- Job: take a small motor's drive to a toy quadcopter's rotor shaft, and pass the rotor's lift to its bearing.
- Datum: rotor axis, z from the floor, mm.
- Pinion: PA6, 13 teeth, module 0.3, 20°, profile shift +0.3, axis 11.1 away, teeth from z 10.9 to 13.0. Total backlash 0.1.
- Shaft: knurled seat of 1.8 diameter from z 11.1 to 14.2; below it a head of 2.8 diameter, on which the wheel rests.
- Lower bush: bronze, 3.5 outside, lower face at z 15.1. Leave 0.2 of float.
- The motor's face at z 13.7 overhangs everything beyond 7.6 from the axis.
- Torque 4 mN·m in use, 6 at peak; up to 7,000 rpm; lift up to 0.4 N upward.
- It runs without an oil bath, in moving air.
- 400,000 a year.

The centre distance settles the teeth: 2 × 11.1 / 0.3 = 74 in all, less 13, leaves 61. A shift of −0.3 matches the pinion's and keeps the distance.

I mould the wheel in acetal, which runs dry against PA6. At the peak the teeth carry 6 / 9.15 = 0.66 N. Over a 2 mm face that is roughly 3 MPa at the root, so the wheel can be light. Between rim and hub there is only a 0.8 mm web with six 3.6 mm holes.

The hub is 4 mm across and rises to z 14.9, 0.2 mm under the bush, where it takes the lift. The teeth end at z 13.1, below the motor's face. The bore is 1.74 mm, a 0.06 mm press on the knurl.

A small pad beside the hub, between two holes, gives the sprue a place near the middle, so that the plastic spreads evenly to the teeth.

The part in build123d (millimetres):

```python
"""Gear wheel."""

import math
from build123d import *

DRAFT = 0.8  # degrees
GRIP = 0.06
TOWER_BOTTOM = 15.2
MODULE = 0.3
WHEEL_TEETH = 61
SHIFT = 0.3
BACKLASH = 0.1
WHEEL_Z, WHEEL_FACE, WHEEL_RIM_D, WHEEL_WEB = 11.1, 2, 15.6, 0.8
WHEEL_HUB_D, WHEEL_HOLES, WHEEL_HOLE_D = 4, 6, 3.6
WHEEL_PAD, WHEEL_PAD_D = (2.4, 30), 2.1  # radius and angle of the pad that takes the sprue, clear of the shaft's head
BUSH_PROUD = 0.1
END_FLOAT = 0.2
WHEEL_SEAT_D = 1.8


def lean(height):
    """What a drafted face moves in over that height."""
    return abs(height) * math.tan(math.radians(DRAFT))


def polar(radius, angle):
    return radius * math.cos(math.radians(angle)), radius * math.sin(math.radians(angle))


def post(at, d, root, tip, mode=Mode.ADD):
    """A drafted round post, or the room of a core pin, of diameter d at its tip."""
    add(Solid.make_cone(d / 2 + lean(tip - root), d / 2, abs(tip - root), Plane((*at, root), z_dir=(0, 0, tip - root))), mode=mode)


def bore(at, d, mouth, end, lead_in=0.0):
    """A plain bore from its mouth to its end, with a lead-in chamfer."""
    plane = Plane((*at, mouth), z_dir=(0, 0, end - mouth))
    add(Solid.make_cylinder(d / 2, abs(end - mouth), plane), mode=Mode.SUBTRACT)
    if lead_in:
        add(Solid.make_cone(d / 2 + lead_in, d / 2, lead_in, plane), mode=Mode.SUBTRACT)


def gear_outline(teeth, shift, z, first_tooth):
    """Involute teeth of 20 degrees."""
    pressure = math.radians(20)
    pitch = MODULE * teeth / 2
    base, tip, root = pitch * math.cos(pressure), pitch + MODULE * (0.95 + shift), pitch - MODULE * (1.35 - shift)
    involute = lambda r: math.tan(a := math.acos(min(base / r, 1))) - a
    thickness = MODULE * (math.pi / 2 + 2 * shift * math.tan(pressure)) - BACKLASH / 2
    half = lambda r: math.degrees(thickness / (2 * pitch) + involute(pitch) - involute(r))
    start, step = max(base, root), 360 / teeth
    flank = [start, (start + tip) / 2, tip]
    with BuildSketch(Plane.XY.offset(z)) as outline:
        with BuildLine():
            for k in range(teeth):
                middle = first_tooth + k * step
                for side in (1, -1):
                    ThreePointArc(*[polar(r, middle + side * half(r)) for r in flank])
                    if start > root:
                        Line(polar(root, middle + side * half(start)), polar(start, middle + side * half(start)))
                Line(polar(tip, middle - half(tip)), polar(tip, middle + half(tip)))
                Line(polar(root, middle + half(start)), polar(root, middle + step - half(start)))
        make_face()
    return outline.sketch


web = WHEEL_Z + (WHEEL_FACE - WHEEL_WEB) / 2
with BuildPart() as wheel:
    extrude(gear_outline(WHEEL_TEETH, -SHIFT, WHEEL_Z, 180 + 180 / WHEEL_TEETH), WHEEL_FACE)
    post((0, 0), WHEEL_RIM_D, WHEEL_Z, web, Mode.SUBTRACT)
    post((0, 0), WHEEL_RIM_D, WHEEL_Z + WHEEL_FACE, web + WHEEL_WEB, Mode.SUBTRACT)
    post((0, 0), WHEEL_HUB_D, web, WHEEL_Z)
    post(polar(*WHEEL_PAD), WHEEL_PAD_D, web, WHEEL_Z)
    post((0, 0), WHEEL_HUB_D, web + WHEEL_WEB, TOWER_BOTTOM - BUSH_PROUD - END_FLOAT)  # bears on the lower bush and carries the lift
    with BuildSketch(Plane.XY.offset(web)):
        with PolarLocations((WHEEL_RIM_D + WHEEL_HUB_D) / 4, WHEEL_HOLES):
            Circle(WHEEL_HOLE_D / 2)
    extrude(amount=WHEEL_WEB, mode=Mode.SUBTRACT)
    bore((0, 0), WHEEL_SEAT_D - GRIP, WHEEL_Z, TOWER_BOTTOM, 0.2)

result = wheel.part
```
